On the adhesive dispenser of a robot arm, this part distributes air at 6 bar, lets two sensors read resin and hardener at 40 bar without the two ever meeting, and carries a post with a valve and mixer of about 1.5 kg. Measured from the mounting bed, z = 0, two M6 screws come up at (x, y) = (-28, -4) and (-28, 34), and the post stands against the plane x = 5 with M6 screws at y = 0, z = 26 and 46; air enters from above at (-33, 28) and leaves toward -y at x = -33, z = 32, with a spare outlet toward +x. Air fittings and sensors have M14 x 1.5 threads, the sensors stand out on the two y sides, their M5 lines come from above, the pump begins at x = -74, the bed spans y = -46 to 46, and 200 are needed a year.

Three fluids in one piece call for a solid block with drilled passages, so it is milled from 6061 and drilled from five sides. It measures 50 x 62 x 92 mm and leaves 29 mm free in front of the pump.

Each sensor has a pocket of its own, 7 mm wide and 22 mm deep, drilled from opposite sides. Between their ends 18 mm of solid metal remain, so resin and hardener can't meet. An M5 port above each pocket leads down to it by a 2.5 mm hole.

The air passages are 7 mm wide. The one from above meets both outlets at x = -33, y = 28, clear of the pockets at x = -14. A plug closes the spare outlet.

The M6 threads are 14 mm deep for the bed and 12 mm for the post. The +y side also has a blind M8 hole.

The model, in CadQuery:

```python
"""Manifold."""

import cadquery as cq

PITCH = {3: 0.5, 4: 0.7, 5: 0.8, 6: 1, 8: 1.25, 10: 1.5, 12: 1.75, 14: 1.5, 16: 2, 18: 1.5}  # M14 and M18 are fine threads
PORT = 14
MANIFOLD_X, MANIFOLD_Y, MANIFOLD_H = (-45, 5), (-16, 46), 92
MANIFOLD_SCREWS, SENSOR_AT, FEED_PORT, PLUG_PORT, AIR_PORT = [(-28, -4), (-28, 34)], (-14, 70), (-33, 28), (28, 52), (-33, 32)
MANIFOLD_HOLE = (-5, 11)
SENSOR_POCKET, SENSOR_TAPS = 22, [(SENSOR_AT[0], 3), (SENSOR_AT[0], 27)]
POST_SCREWS = [(0, 26), (0, 46)]


def drilled(body, face, spots, d, depth):
    return body.copyWorkplane(face).pushPoints(spots).hole(d, depth)


def tapped(body, face, spots, m, depth):
    """A blind thread, with its core hole two pitches deeper."""
    body = drilled(body, face, spots, m, depth)
    return drilled(body, face, spots, round(m - PITCH[m], 1), depth + 2 * PITCH[m])


(x0, x1), (y0, y1) = MANIFOLD_X, MANIFOLD_Y
top = cq.Workplane("XY", origin=(0, 0, MANIFOLD_H))
bottom = cq.Workplane("YX")  # local coordinates are (y, x)
side = cq.Workplane("YZ", origin=(x1, 0, 0))
front = cq.Workplane("XZ", origin=(0, y0, 0))
back = cq.Workplane("ZX", origin=(0, y1, 0))  # local coordinates are (z, x)

manifold = cq.Workplane("XY", origin=(x0, y0, 0)).box(x1 - x0, y1 - y0, MANIFOLD_H, centered=False)
manifold = tapped(manifold, bottom, [(y, x) for x, y in MANIFOLD_SCREWS], 6, 14)
manifold = tapped(manifold, side, POST_SCREWS, 6, 12)
manifold = tapped(manifold, back, [MANIFOLD_HOLE[::-1]], 8, 12)

manifold = tapped(manifold, top, [FEED_PORT], PORT, 10)
manifold = tapped(manifold, front, [AIR_PORT, SENSOR_AT], PORT, 10)
manifold = tapped(manifold, side, [PLUG_PORT], PORT, 10)
manifold = tapped(manifold, back, [SENSOR_AT[::-1]], PORT, 10)

manifold = drilled(manifold, top, [FEED_PORT], 7, MANIFOLD_H - AIR_PORT[1] + 4)  # air galleries
manifold = drilled(manifold, front, [AIR_PORT], 7, FEED_PORT[1] - y0)
manifold = drilled(manifold, side, [PLUG_PORT], 7, x1 - FEED_PORT[0])
manifold = drilled(manifold, front, [SENSOR_AT], 7, SENSOR_POCKET)
manifold = drilled(manifold, back, [SENSOR_AT[::-1]], 7, SENSOR_POCKET)
manifold = tapped(manifold, top, SENSOR_TAPS, 5, 6)
manifold = drilled(manifold, top, SENSOR_TAPS, 2.5, MANIFOLD_H - SENSOR_AT[1])

result = manifold
```
